The output gear turns a servo's arm and its position sensor, 90 degrees each way. Heights are from the fixed face under it.

- A fixed 4.94 mm boss rises to 2.35. A ribbed bush, 5 x 8.2 x 2 mm, fixed in the gear, runs on it. An equal bush in the cover spans 8.65 to 10.65.
- Driver 8.5 mm away: 8 teeth, module 0.5, 25 degrees, shift +0.3, from 1.05 to 5.55; ratio 3.25:1. On its axis a 3.7 mm gear ends at 1.0, and an 11 mm wheel spans 5.55 to 8.35.
- Sensor shaft: 3 mm with flats 2 mm apart, tip at 6.25. It mustn't carry side load.
- Arm: 25-tooth spline, 4.9 over 4.45 mm, from 12.15 to 15.35, held by a 2.3 mm screw.
- Stop faces: 1.5 mm from the axis on the driver's side, 4.05 to 8.1 mm out, from 5.6 up.

At stall: 0.25 N m, with up to 46 N at height 16.85. Damp air. 100,000 yearly.

One moulding joins wheel, shaft, spline and stop, so the torque crosses no joint. Filled PBT hardly swells in damp air. That matters because the journal, at 4.94 mm, has only 0.06 mm of play in its bush.

The wheel has 26 teeth and a 4.25 mm face. Its tips are bevelled underneath to clear the 3.7 mm gear. The lower bush presses into an 8.11 mm seat in the underside. Above the wheel the shaft narrows to a collar of 2.85 mm radius, because the 11 mm wheel passes close by.

The pull on the arm bends the shaft most at the upper bush: 46 N x 7.2 mm gives about 29 MPa. The lug is 3 mm wide, so it lies flat on the stop faces at 90 degrees, and it points away from the driver at neutral. At 52 N its foot shears at 12 MPa.

The sensor's socket is loose except for four ribs at the tip. They turn the shaft without play, but let it rock.

The part in CadQuery (millimetres):

```python
"""Output gear. Wheel with stop lug, journal and spline; below, a seat for the lower bush and a socket for the potentiometer.

The origin is on the axis at the gear's underside, 0.05 above the fixed face; the driver lies toward -X.
The Z_ constants count from the servo's base, 21.55 below the fixed face.
"""

import cadquery as cq
from math import acos, cos, pi, radians, sin, sqrt, tan

DRAFT = 0.6
WALL = 1
SLIP = 0.1  # play a side where one moulding locates another
LEAD_IN = 0.3
# module, pinion, wheel, thicken, backlash
STAGES = [(0.3, 8, 35, 0, 0.04), (0.35, 8, 30, 0.02, 0.04), (0.35, 8, 30, 0.02, 0.04), (0.5, 8, 26, 0, 0.03)]
PRESSURE_ANGLE, SHIFT, PINION_ADDENDUM, WHEEL_ADDENDUM = 25, 0.3, 0.95, 1.05  # the last three in modules
ROOT_ROUND = 0.4  # height in modules over which each gap ends in one full round, tangent to both flanks
Z_WHEEL_4 = (22.65, 26.9)
TIP_BEVEL = (0.5, 0.6)  # under the wheel's tips, in and up: the 3.7 mm gear on the driver's axis clears them with all its end play
END_PLAY = 0.15
WEB_T = 1.4
BUSH_BORE = 5
BUSH_L = 2
Z_BUSH = 30.2
Z_OUTPUT = 21.6
BUSH_RIB_D = 8.2
BUSH_PRESS = 0.09
BUSH_PLAY = 0.06  # across each journal as moulded; it leaves room for the bush's press, warmth, damp and the horn screw
JOURNAL_D = BUSH_BORE - BUSH_PLAY
Z_BOSS = 23.9
COLLAR_R = 2.85
LUG_W = 3
LUG_R = (4.1, 5.55)
LUG_H = 2.2
SPLINE_TEETH, SPLINE_D, SPLINE_ROOT = 25, 4.9, 4.45  # the 25-tooth, 4.9 mm spline of micro and mini servos
SPLINE_L = 3.2
Z_SHAFT_END = 36.9
CRUSH_R, CRUSH_PITCH, CRUSH, CRUSH_L = 0.3, 1.3, 0.045, 1.3  # ribs that grip only the tip of the potentiometer's flats
HORN_SCREW_PILOT = 1.9
POT_SHAFT_D = 3
POT_FLATS = 2
Z_POT_SHAFT = 27.8
Z_POT_SOCKET = Z_POT_SHAFT + 0.3


def level(z):
    return cq.Workplane("XY", origin=(0, 0, z))


def tip_radius(stage, wheel):
    m, pinion_teeth, wheel_teeth, _, _ = STAGES[stage]
    return m * (wheel_teeth / 2 + WHEEL_ADDENDUM - SHIFT if wheel else pinion_teeth / 2 + PINION_ADDENDUM + SHIFT)


def teeth(stage, wheel, z, toward):
    """Involute outline of a stage's wheel or pinion. A pinion turns a tooth to its mate, which lies toward that angle; a wheel, a gap."""
    m, pinion_teeth, wheel_teeth, thicken, backlash = STAGES[stage]
    count = wheel_teeth if wheel else pinion_teeth
    shift, alpha = -SHIFT if wheel else SHIFT, radians(PRESSURE_ANGLE)
    base, root, tip = m * count / 2 * cos(alpha), m * (count / 2 - 1.25 + shift), tip_radius(stage, wheel)
    thickness = pi / 2 + 2 * shift * tan(alpha) + (-thicken - backlash if wheel else thicken) / m
    foot = root + ROOT_ROUND * m
    start = max(base, foot)
    middle = (start + tip) / 2

    def point(r, tooth, side):
        pressure = acos(min(base / r, 1))
        half = thickness / count + tan(alpha) - alpha - tan(pressure) + pressure
        angle = radians(toward) + 2 * pi * (tooth + 0.5 * wheel) / count + side * half
        return r * cos(angle), r * sin(angle)

    outline = level(z).moveTo(*point(foot, 0, -1))
    for k in range(count):
        if foot < base:
            outline = outline.lineTo(*point(base, k, -1))
        outline = (
            outline.threePointArc(point(middle, k, -1), point(tip, k, -1))
            .threePointArc(point(tip, k, 0), point(tip, k, 1))
            .threePointArc(point(middle, k, 1), point(start, k, 1))
        )
        if foot < base:
            outline = outline.lineTo(*point(foot, k, 1))
        outline = outline.tangentArcPoint(point(foot, k + 1, -1), relative=False)
    return outline.close()


def serration(count, root, tip, z):
    """Section of a straight knurl or spline between two diameters."""
    corners = []
    for k in range(count):
        for share, d in ((-0.42, root), (-0.12, tip), (0.12, tip), (0.42, root)):
            angle = 2 * pi * (k + share) / count
            corners.append((d / 2 * cos(angle), d / 2 * sin(angle)))
    return level(z).polyline(corners).close()


def spline(z, grow=0):
    """Serration shared by the output shaft and the horn."""
    return serration(SPLINE_TEETH, SPLINE_ROOT + 2 * grow, SPLINE_D + 2 * grow, z)


def post(r, z0, z1, draft=1):
    """A round boss or core of radius r at z0 that narrows toward z1."""
    small = r - abs(z1 - z0) * tan(radians(draft))
    low, high = (r, small) if z1 > z0 else (small, r)
    return cq.Solid.makeCone(low, high, abs(z1 - z0), cq.Vector(0, 0, min(z0, z1)))


def socket(d, z0, z1, lead=LEAD_IN):
    """A straight hole from its mouth at z0 to z1, with a lead-in."""
    way = 1 if z1 > z0 else -1
    return (
        cq.Workplane("XZ")
        .polyline([(0, z0), (d / 2 + lead * 0.6, z0), (d / 2, z0 + way * lead), (d / 2, z1), (0, z1)])
        .close()
        .revolve(360, (0, 0), (0, 1))
    )


def pot_flats(z, grow=0):
    """Section of the potentiometer's flatted shaft."""
    r, x = POT_SHAFT_D / 2 + grow, POT_FLATS / 2 + grow
    y = sqrt(r**2 - x**2)
    return (
        level(z)
        .moveTo(x, -y)
        .lineTo(x, y)
        .threePointArc((0, r), (-x, y))
        .lineTo(-x, -y)
        .threePointArc((0, -r), (x, -y))
        .close()
    )


under, over = (z - Z_OUTPUT for z in Z_WHEEL_4)
collar, journal, end = Z_BUSH - END_PLAY - Z_OUTPUT, Z_BUSH + BUSH_L + 0.1 - Z_OUTPUT, Z_SHAFT_END - Z_OUTPUT
web, floor = Z_BOSS + 2 * SLIP - Z_OUTPUT, Z_POT_SOCKET - Z_OUTPUT

tip, (inward, up) = tip_radius(3, True), TIP_BEVEL
bevel = (
    cq.Workplane("XZ")
    .polyline([(tip - inward, under), (tip + inward, under), (tip + inward, under + 2 * up)])
    .close()
    .revolve(360, (0, 0), (0, 1))
)
gear = (
    teeth(3, True, under, 180)
    .extrude(over - under)
    .cut(bevel)
    .cut(post(LUG_R[0] - 0.05, over, web + WEB_T))
    .union(post(BUSH_RIB_D / 2 + WALL, under, 0))
    .union(post(COLLAR_R, web + WEB_T, collar, DRAFT))
    .union(level(collar).circle(JOURNAL_D / 2).extrude(journal - collar))
    .union(post(JOURNAL_D / 2, journal, end - SPLINE_L, DRAFT))
    .union(spline(end - SPLINE_L).extrude(SPLINE_L - LEAD_IN))
    .union(post(SPLINE_ROOT / 2 - 0.02, end - LEAD_IN, end, 30))
)

# stop lug
lug = (
    level(over)
    .center(sum(LUG_R) / 2, 0)
    .rect(LUG_R[1] - LUG_R[0], LUG_W)
    .extrude(LUG_H)
    .edges("|Z")
    .fillet(0.2)
)
gear = (
    gear.union(lug)
    .cut(socket(BUSH_RIB_D - BUSH_PRESS, 0, BUSH_L))
    .cut(post(BUSH_BORE / 2 + 0.2, BUSH_L, web))
    .cut(pot_flats(web, 0.18).extrude(floor - web, taper=DRAFT))
    .cut(pot_flats(web, 0.37).extrude(LEAD_IN, taper=35))
)

# the shaft may rock, and slide along its flats
grid = cq.Workplane("XY").rarray(POT_FLATS + 2 * (CRUSH_R - CRUSH), CRUSH_PITCH, 2, 2)
rib = cq.Solid.makeCylinder(CRUSH_R, CRUSH_L, cq.Vector(0, 0, floor - CRUSH_L))
rib_end = post(CRUSH_R, floor - CRUSH_L, floor - CRUSH_L - 0.7, 18)
gear = gear.union(grid.eachpoint(lambda at: rib.moved(at))).union(grid.eachpoint(lambda at: rib_end.moved(at)))

# the horn guides the screw in
gear = gear.cut(post(HORN_SCREW_PILOT / 2 + (end - floor) * tan(radians(DRAFT)), floor, end, DRAFT))

result = gear
```
